This plate closes one side of the carriage of a leg exerciser and steadies the pivot of a swinging arm. Measured from the pivot axis, the carriage body behind it is a channel 116 mm long and 43 mm high with 12 mm walls. A shoulder bolt of Ø7.96 stands on that wall, held by an M6 thread with a Ø4.6 relief; the arm loads it with 790 N, 10 mm out from the wall, and the arm's bearing starts 6.4 mm out. A sheet hood, 148 × 46 mm outside with 20 mm corner radii, must end flush with the plate's edge. A bracket stands on the outer face, and its two M4 screws pass through to the body 28 mm toward the hip, 14 mm above and below the axis. The yearly need is 200, for indoor use with wiping.

On its thread alone the bolt would bend at the relief: 790 N × 10 mm = 8 N m on Ø4.6 is over 800 MPa. The plate therefore carries the shoulder close to the arm, in a reamed 8 mm hole. It is 6 mm thick, which leaves the arm 0.4 mm of play, and the overhang about doubles the load on the hole, so its bearing pressure is 2 × 790 / (8 × 6) = 33 MPa.

6061 plate is enough for that. The outline is laser-cut to the hood's 148 × 46 mm, and the mill then reams the pivot and sinks the screw seats.

The arm sweeps just over the face, so no head may stand proud. Two M4 cap screws, 52 mm either side of the pivot and 16 mm above it, sit in counterbores 4 mm deep, the height of their heads. A third screw is countersunk below the axis. The bracket's screws only need plain 4.5 mm holes.

The part in CadQuery (millimetres):

```python
"""Far side plate."""

import cadquery as cq

SIDE_L = 148
SIDE_H = 46
SIDE_R = 20
SIDE_T = 6
SIDE_CAP_SCREWS, SIDE_FLUSH_SCREW = [(-52, 16), (52, 16)], (27, -14)
PIN_D = 8
TILT_SCREWS = [(-28, -14), (-28, 14)]
CLEAR = {2.5: 2.9, 3: 3.4, 4: 4.5, 5: 5.5, 6: 6.6}
COUNTERBORE = {3: 6.2, 4: 7.5}
LEAD_IN = 0.4


piece = (
    cq.Workplane("XY")
    .rect(SIDE_L, SIDE_H)
    .extrude(SIDE_T)
    .edges("|Z")
    .fillet(SIDE_R)
    .faces(">Z")
    .workplane(origin=(0, 0, SIDE_T))
    # with a lead-in where something is put into it
    .pushPoints([(0, 0)])
    .cskHole(PIN_D, PIN_D + 2 * LEAD_IN, 90)
    .pushPoints(SIDE_CAP_SCREWS)
    .cboreHole(CLEAR[4], COUNTERBORE[4], 4)
    .pushPoints([SIDE_FLUSH_SCREW])
    .cskHole(CLEAR[4], 2 * 1.12 * 4, 90)
    .pushPoints(TILT_SCREWS)
    .hole(CLEAR[4])
)

result = piece.mirror("YZ")
```
